The middle cover of a toy quadcopter closes the body's sides and joins a front and a rear cover into one lift-off top.

Requirements, in mm from the ground under the craft's centre, y forward:

- It rests on a guard frame at z 26, which has holes 4 wide at (±22.5, 0).
- Two 1.4 × 6 screws come up at (±22.5, 0) from seats at z 20.6, through sockets 3.6 wide with floors at z 22.
- Rotor axes stand at (±26.75, ±26.25); the air inlets, 35.2 wide at z 26, must stay open.
- The front cover ends at y −1, the rear one at y −6.3. Each slides 2.2 under this part. Their side tongues reach x ±7.15 and z 31.3, and a central catch 3 wide rises to z 31.75, its back 1.3 in from the cover's end.
- The covers' lower edges lie at z 30 near the middle and fall to about z 27 at nose and tail.
- Visible surfaces are glossy.
- 300,000 a year.

Because the covers snap in, the piece between them has to flex and recover. I mould it in PP with a polished cavity and walls of about 1 mm.

A narrow spine runs fore and aft, 18.2 wide at its base so that it stays between the inlets. Its sides lean in by 9°, which also frees it from the mould. Side decks spread from it over the body, cut back round each rotor in a cone that opens upward at 32°.

The band across the middle is 1.5 thick at its crown. Its underside at z 31.4 leaves 0.1 over the tongues, and one pocket 0.45 deep takes both catches, leaving about 1 mm above it.

Under each deck hangs a 3.4 boss, cored for the screw, with 0.1 of play all round in its socket. Its wall is 1.2 thick where it meets the 1 mm deck, about twice what a glossy face allows, so on a plain deck a sink mark would show above each screw. A round dimple in the deck's top, 4 wide and 0.2 deep, hides it: the sink only deepens the dish. The dimple is tilted by 6° with the deck, which falls 0.4 across it, so that its rim stays whole.

The model, in CadQuery:

```python
"""Top shell."""

import math
import cadquery as cq

PITCH_X, PITCH_Y = 53.5, 52.5
ROTOR_X, ROTOR_Y = PITCH_X / 2, PITCH_Y / 2
SHELL_T = 1
SKIN = 1
DRAFT = 0.6
SLOPE = math.tan(math.radians(DRAFT))
BOARD_SCREW_L = 4
PILOT_D = 1.1
COVER_BOSS_D = 3.4
LEAD_IN = 0.3
FIT_PLAY = 0.1
BODY_SCREWS = {"right": (22.5, 0), "left": (-22.5, 0), "nose": (0, 26.2), "tail": (0, -31.5)}
FLOOR_Z = 18
TOP_Z = 26
CROWN_Z = 30.5
NOSE_Y = 30.8
TAIL_Y = -37
TAIL_X = 7.8
TOWER_Z = 22
SPINE_X, SPINE_LEAN, SPINE_BEND_Y, SPINE_END_Y = 9.1, 9, -20, 28.5
BAND_Z, BAND_CEILING_Z, BAND_EDGE, CROWN_R = 32.9, 31.4, 0.7, 90
DECK_X, DECK_R, DECK_LEAN, DECK_CORNER, DECK_EDGE = 26.9, 18.75, 32, 1.8, 0.4
DECK_TOP = [(26.3, 27.8), (19, 28.6), (11, 29)]
COVE_END = (8.1, 31)
# Dimples over the screw bosses, with the deck's height and slope there
DIMPLE_D, DIMPLE_DEPTH, DIMPLE_Z, DIMPLE_LEAN = 4, 0.2, 28.27, 6.2
FRONT_SEAM = [(-3, 30), (16, 30), (SPINE_END_Y, 27.2)]
REAR_SEAM = [(-5, 30), (-17, 30), (-38, 26.9)]
CANOPY_END_Y, PANEL_END_Y, END_R, END_GAP, END_LEAN = -1, -6.3, 55, 0.1, 1.5
TONGUE_L = 2.2
CATCH_W = 3
CATCH_L = 0.9
CATCH_BARB = 0.35


def tan(degrees):
    return math.tan(math.radians(degrees))


def turned(profile, middle=0):
    """A solid of revolution from (radius, z) corners, with its seam opposite the angle middle."""
    solid = cq.Workplane("XZ").polyline(profile).close().revolve(360, (0, 0, 0), (0, 1, 0))
    return solid.rotate((0, 0, 0), (0, 0, 1), middle - 180)


def ducts(radius, z0, z1, lean):
    """The four air ways: that radius at z0, opening by lean degrees toward z1."""
    duct = turned([(0, z0), (radius, z0), (radius + abs(z1 - z0) * tan(lean), z1), (0, z1)], 45 + 180)
    return duct.translate((ROTOR_X, ROTOR_Y, 0)).mirror("YZ", union=True).mirror("XZ", union=True)


def pilot(depth):
    """The cored hole for a screw that enters at z = 0 and goes up, with its lead-in."""
    wall = [(PILOT_D / 2 + (BOARD_SCREW_L / 2 - z) * SLOPE, z) for z in (LEAD_IN, depth)]
    return turned([(0, 0), ((PILOT_D + LEAD_IN) / 2, 0), *wall, (0, depth)])


def cover_boss(ceiling_z, rise=SKIN / 2):
    """The screw boss that hangs from a cover down into the socket of a tower on the lower frame. It is cored to the ceiling, and goes on into the wall by rise."""
    r, top_z = COVER_BOSS_D / 2, ceiling_z + rise
    boss = turned([(0, TOWER_Z), (r - LEAD_IN, TOWER_Z), (r, TOWER_Z + LEAD_IN), (r + (top_z - TOWER_Z) * SLOPE, top_z), (0, top_z)])
    return boss.cut(pilot(ceiling_z - TOWER_Z).translate((0, 0, TOWER_Z)))


def cover_end(y, way):
    """The room for a cover: it ends at the band in a flat arc through y, and lies on the side way."""
    radii = [END_R + (z - CROWN_Z) * tan(END_LEAN) for z in (FLOOR_Z, 2 * TOP_Z)]
    end = turned([(0, FLOOR_Z), (radii[0], FLOOR_Z), (radii[1], 2 * TOP_Z), (0, 2 * TOP_Z)], -90 * way)
    return end.translate((0, y + way * END_R, 0))


def beside(seam, z):
    """All that lies between a seam and the level z."""
    return (
        cq.Workplane("YZ", origin=(-2 * SPINE_X, 0, 0))
        .polyline([*seam, (seam[-1][0], z), (seam[0][0], z)])
        .close()
        .extrude(4 * SPINE_X)
    )


def decks(inset):
    """Both side decks, which rise from the frame's rim to a cove at the spine."""
    top = [(x - inset * share, z - inset) for (x, z), share in zip(DECK_TOP, (0.7, 0, 0.2))]
    cove_end = (COVE_END[0] - inset * 0.8, COVE_END[1] - inset * 0.6)
    solid = (
        cq.Workplane("XZ", origin=(0, ROTOR_Y - 1, 0))
        .moveTo(0, TOP_Z)
        .lineTo(DECK_X - inset * 1.1, TOP_Z)
        .lineTo(*top[0])
        .threePointArc(top[1], top[2])
        .tangentArcPoint(cove_end, relative=False)
        .lineTo(0, cove_end[1])
        .close()
        .extrude(2 * (ROTOR_Y - 1))
        .mirror("YZ", union=True)
        .cut(ducts(DECK_R + inset / math.cos(math.radians(DECK_LEAN)), TOP_Z, BAND_Z, DECK_LEAN))
    )
    solid = (
        solid.edges()
        .filter(lambda e: abs(e.Center().x) > DECK_TOP[1][0] and abs(e.tangentAt(0.5).z) > 0.5)
        .fillet(DECK_CORNER - inset)
    )
    if not inset:
        crest = solid.faces().filter(lambda f: f.normalAt().z > 0.9 and abs(f.Center().x) > DECK_TOP[2][0])
        solid = crest.edges().filter(lambda e: abs(e.Center().x) > DECK_TOP[2][0] + 1).fillet(DECK_EDGE)
    return solid


def shell_body(inset=0):
    """Spine, band and decks as one solid, cut down to the seams of the blue covers."""
    side, tail = SPINE_X - inset, (TAIL_X - inset, TAIL_Y + inset)
    # The sides bend in toward the tail in arcs that leave the straight part smoothly
    dx, dy = side - tail[0], SPINE_BEND_Y - tail[1]
    bend_r = (dx ** 2 + dy ** 2) / (2 * dx)
    half = math.asin(dy / bend_r) / 2
    mid = (side - bend_r * (1 - math.cos(half)), SPINE_BEND_Y - bend_r * math.sin(half))
    top_z = BAND_CEILING_Z + (SHELL_T - inset) / 2 if inset else BAND_Z + 0.5
    solid = (
        cq.Workplane("XY", origin=(0, 0, TOP_Z))
        .moveTo(*tail)
        .threePointArc(mid, (side, SPINE_BEND_Y))
        .lineTo(side, NOSE_Y + 2)
        .lineTo(-side, NOSE_Y + 2)
        .lineTo(-side, SPINE_BEND_Y)
        .threePointArc((-mid[0], mid[1]), (-tail[0], tail[1]))
        .close()
        .extrude(top_z - TOP_Z, taper=SPINE_LEAN)
    )
    if not inset:
        crown = cq.Workplane("XZ", origin=(0, PITCH_Y, BAND_Z - CROWN_R)).circle(CROWN_R).extrude(2 * PITCH_Y)
        solid = (
            solid.intersect(crown)
            .edges("|Y")
            .filter(lambda e: e.Center().z > BAND_CEILING_Z)
            .fillet(BAND_EDGE)
        )
    solid = solid.union(decks(inset))
    for seam, y, way in ((FRONT_SEAM, CANOPY_END_Y - END_GAP, 1), (REAR_SEAM, PANEL_END_Y + END_GAP, -1)):
        solid = solid.cut(beside(seam, 2 * TOP_Z).intersect(cover_end(y, way)))
    beyond = cq.Workplane("XY", origin=(0, SPINE_END_Y, FLOOR_Z)).box(4 * SPINE_X, NOSE_Y, TOP_Z, centered=(True, False, False))
    return solid.cut(beyond)


def catch_pocket():
    """The pocket under the band, into which the covers' catches snap."""
    reach = TONGUE_L - CATCH_L - FIT_PLAY / 2
    return cq.Workplane("XY", origin=(0, (CANOPY_END_Y + PANEL_END_Y) / 2, BAND_CEILING_Z)).box(
        CATCH_W + 1, CANOPY_END_Y - PANEL_END_Y - 2 * reach, CATCH_BARB + FIT_PLAY, centered=(True, True, False)
    )


def dimples():
    """The balls that sink a shallow dish into each deck's top, to hide the sink mark over its screw boss."""
    ball_r = (DIMPLE_D ** 2 / 4 + DIMPLE_DEPTH ** 2) / (2 * DIMPLE_DEPTH)
    x, y = BODY_SCREWS["right"]
    lean, lift = math.radians(DIMPLE_LEAN), ball_r - DIMPLE_DEPTH
    centre = (x + lift * math.sin(lean), y, DIMPLE_Z + lift * math.cos(lean))
    return cq.Workplane("XZ", origin=centre).sphere(ball_r).mirror("YZ", union=True)


def make_top_shell():
    shell = shell_body().cut(shell_body(SHELL_T)).cut(catch_pocket())
    boss = cover_boss(DECK_TOP[0][1] - SHELL_T / 2)
    for screw in (BODY_SCREWS["right"], BODY_SCREWS["left"]):
        shell = shell.union(boss.translate((*screw, 0)))
    return shell.cut(dimples())


result = make_top_shell()
```
